A motor's three-pole plug sits above a hollow shaft, with propeller blades turning below. When someone unplugs the motor, the half with the fixed wires must stay where it is and not drop into the blades. Design what holds it.

The shaft is 7.99 mm in diameter and level. Take the datum on its axis. The plug's lower end is centred 14 mm above the datum, and the plug leans 40° from upright, outward along the shaft. Its section is 5.2 mm in the plane of the lean by 11.5 mm across. The held half is 14 mm long, and the other half must pull off freely. The wires come out of the shaft's top through an opening that ends 3 mm inward of the datum. Loads are a hand's pull and motor vibration. 50 a year.

The plug leans outward, so it can rest on a slope from below, on the side away from the wires. The seat is a small wedge that stands on top of the shaft, with its sloping face at the plug's 40°.

The slope is 10 mm long. The held half is 14 mm, so the seat ends 4 mm short of the joint and the other half pulls off freely. Both faces are bonded, as a screw would have to go into the thin shaft or the plug.

Underneath, a half-round hollow of 8.1 mm sits over the shaft and leaves room for glue. The wedge is 10.5 mm wide, which gives 1.2 mm of nylon each side of the hollow, and nearly the plug's full width to bond to. It starts 2 mm outward of the datum, 5 mm clear of the wires' opening.

A slope over a round hollow is easy to sinter in PA12, and it comes out ready for use.

The model, in CadQuery:

```python
"""Plug seat. Rides on the shaft under the motor's plug, and bears it on its slope."""

import cadquery as cq

WALL = 1.2
SHAFT_HOLE = 8.1
MOTOR_PLUG, MOTOR_PLUG_AT, MOTOR_PLUG_LEAN = (5.2, 11.5, 28), (98, 14), 40  # MR30 connector, mated
PLUG_SEAT_L = 10  # the plug's inner half lies so far on its seat, which keeps it from the blades

flank = (
    cq.Location((0, 0, MOTOR_PLUG_AT[1]))
    * cq.Location((0, 0, 0), (0, 1, 0), MOTOR_PLUG_LEAN)
    * cq.Location((MOTOR_PLUG[0] / 2, 0, 0))
)
slope = [
    (flank * cq.Location((out, 0, along))).toTuple()[0]
    for out, along in ((WALL, PLUG_SEAT_L), (0, PLUG_SEAT_L), (0, 0))
]

seat = (
    cq.Workplane("XZ")
    .polyline([(slope[-1][0], 0), (slope[0][0], 0), *[(x, z) for x, _, z in slope]])
    .close()
    .extrude(SHAFT_HOLE / 2 + WALL, both=True)
)
shaft = cq.Workplane("YZ").circle(SHAFT_HOLE / 2).extrude(2 * PLUG_SEAT_L, both=True)

result = seat.cut(shaft)
```
